Four of these carry a drone's flight board, about 15 g with its fittings, and keep the shake of rotors at up to 40,000 rpm away from the gyro on it. Each sits in a 3 mm hole of the 1.6 mm thick board, round an upright M2 screw; below is a steel flange 4.4 mm across, above is a lock nut 4 mm across flats that is run down lightly. At full thrust each carries only about 0.2 N, the board must not touch screw, flange or nut, and 12,000 pieces are used a year.

With so little load the piece can be very soft, and silicone keeps its softness in heat and cold. The shape is a spool round a 2 mm bore. A 3 mm waist, as long as the board is thick, fills the hole and leaves 0.5 mm of silicone between screw and board.

The foot is 4.4 mm across, like the flange that it stands on, and 2 mm high. The head is 1.2 mm high and tapers by 0.3 mm toward its top, so that it can be pulled through the board's hole. Both ends are 1.4 mm wider than the hole and hold the board from above and below, so it never meets metal.

The waist is an undercut, so the mould splits along the axis and closes round a pin that forms the bore. The nut only has to touch the head: screwed down hard it would squeeze the silicone stiff and pass the shake on.

CAD program (CadQuery, mm):

```python
"""Grommet."""

import cadquery as cq

M2 = 2
BOARD_T = 1.6
BOARD_HOLE = 3
GROMMET_D, GROMMET_FOOT, GROMMET_HEAD = 4.4, 2, 1.2


def turned(profile):
    """A solid turned about z from a profile of (r, z)."""
    return cq.Workplane("XZ").polyline(profile).close().revolve(360, (0, 0, 0), (0, 1, 0))


r, waist, top = GROMMET_D / 2, BOARD_HOLE / 2, GROMMET_FOOT + BOARD_T

result = turned([
    (M2 / 2, 0),
    (r, 0),
    (r, GROMMET_FOOT),
    (waist, GROMMET_FOOT),
    (waist, top),
    (r, top),
    (r - 0.3, top + GROMMET_HEAD),
    (M2 / 2, top + GROMMET_HEAD),
])
```
